- Job: carries the right end of a router's gantry on its guide and holds the cross screw's fixed bearings.
- Datum: cross screw axis on the inner face; x toward the tool, y up, in mm.
- Inside:
  - beam ends, M8 threads at (±19.05, ±57.15); 5 mm dowels stand out 7 at (0, ±43.65) and (0, ±70.65)
  - guide blocks, 45 square, centred at (-13.1, -230.65) and (114.7, -230.65); M5 threads 30 x 32 apart
  - nut spacer, M6 screws at (19.25, -100.4) and (19.25, -151.2)
  - bearing pair 28 across, 9.5 of it sunk in; cap with four M4 on a 38 circle
- Outside:
  - 22 mm seal; four M5 motor studs on a 47.14 square
  - cable shelf, flat over x -29 to 61, y -149 to -111; M5 screws at (-14.1, -129.85) and (45.9, -129.85)
- Table: y = -287.8.
- Screw thrust: 2,370 N at stall.
- 50 a year.

Everything here lies on two parallel faces, so the upright is one 12.7 mm plate of 6061-T6, milled to outline with its holes and bearing seat.

The column is 101.6 wide. The foot is 177.8 long and 50.8 high, so each 45 mm guide block is backed over its whole face. A slope joins foot and column, and its two corners are rounded to 12.

The 28 mm seat is 9.5 deep and leaves a 3.2 mm shoulder round the seal's bore. Outward thrust shears that shoulder with 2,370 / (π x 28 x 3.2) = 8 MPa.

Blind dowel holes, 5.04 across and 8 deep, place the beams; the 9 mm bolt holes only clamp.

The screws to the nut spacer are counterbored from outside. The lower one lies partly under the cable shelf, which couldn't lie flat over a raised head. The guide blocks' screws are sunk in the same way.

The model, in build123d:

```python
"""Right upright."""

import math
from build123d import *

MODULE = 38.1
PLATE = 12.7
LEAD_IN = 0.4
PITCH = {3: 0.5, 4: 0.7, 5: 0.8, 6: 1, 8: 1.25, 10: 1.5, 12: 1}
TAP_DRILL = {3: 2.5, 4: 3.3, 5: 4.2, 6: 5, 8: 6.8, 10: 8.5, 12: 11}
CLEAR = {3: 3.4, 4: 4.5, 5: 5.5, 6: 6.6, 8: 9, 12: 12.5}
COUNTERBORE = {5: (9.5, 5.4), 6: (11, 6.4)}
PIN_SEAT = 9
PIN_DRILL = 4.8
PIN_HOLE = 4.97
DOWEL_HOLE, DOWEL_DEPTH = 5.04, 8
MEMBER_DOWELS = 27
TABLE_Z = 900
BLOCK_HOLES = (30, 32, 2, 2)
BED_Z = TABLE_Z + MODULE
SIDE_Z = BED_Z + MODULE
LOW_SLOT_Z = SIDE_Z - MODULE / 2
BEARING_D = 28
SEAT_DEPTH = 9.5
SEAL_D = 22
CAP_CIRCLE = 38
CAP_THREAD = 7.5
PILOT_BORE = 30
MOTOR_HOLES = (47.14, 47.14, 2, 2)
Y_SCREW_Z = 1062
NUT_PLATE_Y = 197
NUT_PLATE_BOLTS = 50.8
BEAM_FRONT, BEAM_TOP, BEAM_H = 146, 1264, 152.4
BEAM_PITCH = BEAM_H - MODULE
X_SCREW_Y, X_SCREW_Z = BEAM_FRONT + MODULE, BEAM_TOP - BEAM_H / 2
UPRIGHT_W = 101.6
FOOT_LENGTH, FOOT_H, FOOT_RISE, FOOT_RADIUS = 177.8, 50.8, 76.2, 12
Y_BLOCK_YS = (BEAM_FRONT + 25, BEAM_FRONT + FOOT_LENGTH - 25)
SHELF_Z = 1077
SHELF_Y = 200
SHELF_BOLTS = 60
X, Y, Z = Vector(1, 0, 0), Vector(0, 1, 0), Vector(0, 0, 1)
ON_BASE = (Align.CENTER, Align.CENTER, Align.MIN)
CUT = Mode.SUBTRACT


def at(x=0, y=0, z=0, up=Z, along=None):
    """A place whose z axis is up and whose x axis is along."""
    return Plane((x, y, z), x_dir=along or (Y if abs(up.X) > 0.9 else X), z_dir=up).location


def grid(dx, dy, nx, ny):
    return [((i - (nx - 1) / 2) * dx, (j - (ny - 1) / 2) * dy) for i in range(nx) for j in range(ny)]


def four_on(circle):
    return grid(circle / math.sqrt(2), circle / math.sqrt(2), 2, 2)


def about(centres, pattern):
    return [(u + x, v + y) for u, v in centres for x, y in pattern]


def level(z, points, up=Z):
    return [at(x, y, z, up) for x, y in points]


def drilled(d, places, depth=None):
    with Locations(*places):
        Hole(d / 2, depth)


def tapped(m, places, depth=None):
    """A thread at its major diameter; a blind one is drilled two pitches deeper."""
    drilled(m, places, depth)
    if depth:
        drilled(TAP_DRILL[m], places, depth + 2 * PITCH[m])


def counterbored(m, places):
    with Locations(*places):
        CounterBoreHole(CLEAR[m] / 2, COUNTERBORE[m][0] / 2, COUNTERBORE[m][1])


def bored(d, places, depth=None):
    """A seat with a lead-in chamfer."""
    drilled(d, places, depth)
    with Locations(*[place * Pos(0, 0, -LEAD_IN) for place in places]):
        Cone(d / 2, d / 2 + LEAD_IN, LEAD_IN, align=ON_BASE, mode=CUT)


def pin_seats(places, d=PIN_HOLE, depth=PIN_SEAT, past=2):
    """Blind holes, drilled so far past the reamer."""
    drilled(d, places, depth)
    drilled(PIN_DRILL, places, depth + past)


def dowel_holes(places):
    pin_seats(places, DOWEL_HOLE, DOWEL_DEPTH)


def bearing_seat():
    """The seat of the bearing pair and its seal, open toward z = 0."""
    bored(BEARING_D, [at(up=-Z)], SEAT_DEPTH)
    drilled(SEAL_D, [at()])


def fixed_seat():
    """With the threads for the cap and the motor's spacers."""
    bearing_seat()
    tapped(4, level(0, four_on(CAP_CIRCLE), -Z), CAP_THREAD)
    tapped(5, level(0, grid(*MOTOR_HOLES)))


def tail_seat():
    bored(PILOT_BORE, [at(z=PLATE)])
    tapped(4, level(PLATE, four_on(CAP_CIRCLE)), CAP_THREAD)


BEAM_BOLTS = about([(X_SCREW_Y, X_SCREW_Z)], grid(MODULE, BEAM_PITCH, 2, 2))
Y_BLOCK_BOLTS = about([(y, LOW_SLOT_Z) for y in Y_BLOCK_YS], grid(*BLOCK_HOLES))
Y_NUT_BOLTS = about([(NUT_PLATE_Y + PLATE / 2, Y_SCREW_Z)], grid(0, NUT_PLATE_BOLTS, 1, 2))
SHELF_HOLES = about([(SHELF_Y, SHELF_Z - MODULE / 2)], grid(SHELF_BOLTS, 0, 2, 1))
side = 1

def own(points):
    return about([(-X_SCREW_Y, -X_SCREW_Z)], points)

sole, instep, back, toe = LOW_SLOT_Z - FOOT_H / 2, LOW_SLOT_Z + FOOT_H / 2, BEAM_FRONT + UPRIGHT_W, BEAM_FRONT + FOOT_LENGTH
corners = own([(BEAM_FRONT, sole), (toe, sole), (toe, instep), (back, instep + FOOT_RISE), (back, BEAM_TOP), (BEAM_FRONT, BEAM_TOP)])
outside = PLATE if side > 0 else 0
with BuildPart() as upright:
    with BuildSketch() as outline:
        Polygon(*corners, align=None)
        fillet([outline.vertices().sort_by_distance((*corner, 0))[0] for corner in corners[2:4]], FOOT_RADIUS)
    extrude(amount=PLATE)
    drilled(CLEAR[8], level(0, own(BEAM_BOLTS)))
    dowel_holes(level(PLATE - outside, about(grid(0, BEAM_PITCH, 1, 2), grid(0, MEMBER_DOWELS, 1, 2)), Z * -side))
    counterbored(5, level(outside, own(Y_BLOCK_BOLTS), Z * side))
    counterbored(6, level(outside, own(Y_NUT_BOLTS), Z * side))
    if side > 0:
        fixed_seat()
        drilled(CLEAR[5], level(0, own(SHELF_HOLES)))
    else:
        tail_seat()

result = upright.part
```
